This shaft carries a mower's drive wheel and turns it. Distances run outward from the inner face of the inner bearing. Two bearings of 12 mm bore sit at 0 to 8 and 17.5 to 25.5 mm, and a 12 mm lip seal at 27.5 to 34.5 mm. The gear sits at −13 to −3 mm and the wheel's steel driver at 36.5 to 47.5 mm. Both have 12.04 mm bores with two flats 10 mm apart. An M8 lock nut on a 1.6 mm washer holds the driver. Closed covers stand at −17 and 60 mm. The shaft takes 8 N m peak, and jolts of 340 N as far out as 49.8 mm. Its outer end is wet all season. Two go into each mower, 120,000 a year.

Water and a running seal lip call for stainless steel, and 303 turns freely. The part is turned from bar, then the flats are milled.

The worst jolt acts 28.3 mm outside the outer bearing's middle: 340 x 28.3 = 9.6 N m. On a 12 mm round that gives 57 MPa in bending, or about 70 MPa together with 8 N m of torque. The outer circlip groove sees 55 MPa in bending before notch effects, so 12 mm is enough.

A 15 mm collar, 3 mm long, fills the gap between gear and inner bearing and locates both. Circlip grooves of 11.5 mm hold the gear's inner side and the outer bearing, the latter with a little float.

The flats are 9.88 mm apart, so gear and driver slide on. The outer flats begin at 36.5 mm, and their ends form a shoulder. The round stops 0.5 mm short of the driver's outer face, so the nut clamps the driver against that shoulder. The M8 thread starts after an undercut.

The part in CadQuery (millimetres):

```python
"""Axle. z runs outward from the mower's middle; the inner face of the inner bearing, from which the brief measures, lies at z = 134.5."""

import cadquery as cq

SIDES = (1, -1)
WEB = (178.4, 182)
HUB_SEAT = 171
GEAR_Z, GEAR_W, COLLAR_D = 121.5, 10, 15
BEARING_Z = (134.5, 152)
BEARING_W = 8
AXLE_D = 12
AXLE_FLATS = 9.88
AXLE_START = 118.8
AXLE_END = 193.6
AXLE_THREAD = 8
CLIP_GROOVE, CLIP_SLOT, END_FLOAT = 11.5, 1.1, 0.15  # DIN 471

CLIP_Z = (GEAR_Z - CLIP_SLOT, BEARING_Z[1] + BEARING_W + END_FLOAT)
THREAD_Z = WEB[1] - 0.5  # short of the driver's end, so the nut (3 N m) draws the driver onto the ends of the flats

r, m = AXLE_D / 2, AXLE_THREAD / 2


def groove(z):
    return [(r, z), (CLIP_GROOVE / 2, z), (CLIP_GROOVE / 2, z + CLIP_SLOT), (r, z + CLIP_SLOT)]


axle = (
    cq.Workplane("XZ")
    .polyline([
        (0, AXLE_START), (r - 0.5, AXLE_START), (r, AXLE_START + 0.5),
        *groove(CLIP_Z[0]),
        (r, GEAR_Z + GEAR_W), (COLLAR_D / 2, GEAR_Z + GEAR_W), (COLLAR_D / 2, BEARING_Z[0]), (r, BEARING_Z[0]),
        *groove(CLIP_Z[1]),
        (r, THREAD_Z - 1), (r - 0.6, THREAD_Z), (m - 0.8, THREAD_Z), (m - 0.8, THREAD_Z + 2),
        (m, THREAD_Z + 2), (m, AXLE_END - 0.9), (m - 0.9, AXLE_END), (0, AXLE_END),
    ])
    .close()
    .revolve(360, (0, 0), (0, 1))
)

for z0, z1 in ((AXLE_START - 1, GEAR_Z + GEAR_W), (HUB_SEAT, THREAD_Z + 0.1)):
    flats = (
        cq.Workplane("XY", origin=(0, 0, z0))
        .pushPoints([(0, s * (AXLE_FLATS / 2 + 2)) for s in SIDES])
        .rect(20, 4)
        .extrude(z1 - z0)
    )
    axle = axle.cut(flats)

result = axle
```
